- Reinforces the thin wall of a round case under its hinge, and takes the blow when the lid reaches its stop. Depths are below the hinge axis.
- Wall: brass, outside radius 26.7 mm, straight from depth 1.8 to 5.3 mm; soft after soldering.
- Hinge axis: 27.7 mm from the case's centre.
- Fixed barrel: 3 mm across, 6.3 mm long, centred; it should be soldered to this part too.
- Barrels on the lid, 3.4 mm across, turn on either side of it and need 0.1 mm of clearance.
- The lid's heel strikes at depth 5.1 mm with 107 N. The lid must open just past 180 degrees first, so nothing may reach out as far as the axis.
- The table is at depth 8.7 mm.
- 10,000 a year, gilded.

Silver-soldering softens all the wall behind this part, and the load has to spread over much of that soft metal, so this is a long curved band: 70 degrees of arc, or 33 mm, and 3.7 mm high. That gives about 120 mm² of soldered face.

Nickel silver keeps more strength than brass after silver-soldering. With 0.05 mm of solder behind it, a thickness of 0.91 mm brings the outer face to 27.66 mm, just inside the axis, and lets the lid pass flat.

The foot lies at a depth of 5.5 mm, so the heel lands on the band and not on its edge. The top, at 1.8 mm, clears the turning barrels by 0.1 mm. Only a tongue in the middle, 12 degrees wide, rises to 1.55 mm and meets the fixed barrel with 0.05 mm for solder.

The band is blanked from strip and curved. Its corners are rounded.

The part in CadQuery (millimetres):

```python
"""Base leaf."""

import cadquery as cq

WALL_R = 26.7  # outside radius of the case's wall
CENTRE_D = 3
OUTER_D = 3.4
SOLDER_GAP, RUNNING_GAP = 0.05, 0.1
BASE_COVE = (CENTRE_D / 2 + SOLDER_GAP, OUTER_D / 2 + RUNNING_GAP)  # radii at the centre knuckle and at the outer ones
BASE_LEAF_R = WALL_R + SOLDER_GAP
BASE_LEAF_T, BASE_LEAF_ARC, BASE_LEAF_FOOT = 0.91, 70, 5.5
BASE_LEAF_TOP, TONGUE_TOP = BASE_COVE[1], BASE_COVE[0]  # it clears the outer knuckles, and a tongue rises to the centre one
TONGUE_ARC = 12


def band(radius, sheet, arc, top, foot):
    """A strip curved round the z axis, its middle on +y. The hinge's axis lies at z = 0."""
    return (
        cq.Workplane("YZ")
        .moveTo(radius, -foot)
        .rect(sheet, foot - top, centered=False)
        .revolve(arc, (0, 0, 0), (0, 1, 0))
        .rotate((0, 0, 0), (0, 0, 1), -arc / 2)
    )


leaf = (
    band(BASE_LEAF_R, BASE_LEAF_T, BASE_LEAF_ARC, BASE_LEAF_TOP, BASE_LEAF_FOOT)
    .edges("%LINE and (not |Z)")  # the edges that run through the sheet
    .fillet(BASE_LEAF_T / 2)
    .union(band(BASE_LEAF_R, BASE_LEAF_T, TONGUE_ARC, TONGUE_TOP, BASE_LEAF_TOP))
)

result = leaf
```
